- One of four upright guides for the heated bed of a large 3D printer. A ball bushing runs up and down on it; screws elsewhere carry the weight.
- Bushing: 25 mm bore, 59 mm long, with wipers. It asks for a shaft of 25 g6 (24.980 to 24.993 mm) and is pushed on over the end.
- Supports: two split clamps of 25 mm bore, each 24 mm wide, their middles 968 mm apart. The lower one's middle is the datum.
- Load: 102 N sideways from the bushing, at worst midway between the supports. The shaft may bend at most 0.5 mm there, reckoned with free ends.
- Open to room air, dust and fingers; no cover.
- 800 a year.

Stiffness and surface decide this part. Between the clamps' inner faces it spans 944 mm. At 25 mm diameter, 102 N in the middle bends it by F L³ / 48 E I = 0.45 mm. A 20 mm shaft would bend 1.1 mm and fail.

Balls roll on a thin line, so the steel is hardened shaft. It stands uncovered and gets touched, so it is hard-chromed too. Chrome adds size: the rod is ground to 24.95 mm, and 0.02 mm of chrome on each side brings it to 24.99 mm, inside g6.

The length is 968 + 24 = 992 mm, which fills both clamps and ends flush with their outer faces. A lathe faces the ends and cuts a 1 mm chamfer on each, so that the bushing's balls and wipers ride up instead of being knocked out. There are no threads or flats: the clamps hold the plain surface.

CAD program (build123d, mm):

```python
"""Rod, upright along z. The origin is the rod's middle, 484 mm above the lower support's middle."""

from build123d import *

CELL = 32
BASE_Z = 65
LOWER_POST = 1000
MID_Z = BASE_Z + LOWER_POST
SUPPORT_W = 24
LOW_SLOT_Z = BASE_Z + 1.5 * CELL
HIGH_SLOT_Z = MID_Z + CELL / 2
ROD_L = HIGH_SLOT_Z - LOW_SLOT_Z + SUPPORT_W
ROD_GROUND = 24.95  # its hard chrome brings it to 25 g6, for the ball bushing

with BuildPart() as p:
    Cylinder(ROD_GROUND / 2, ROD_L)
    chamfer(p.edges().filter_by(GeomType.CIRCLE), 1)

result = p.part
```
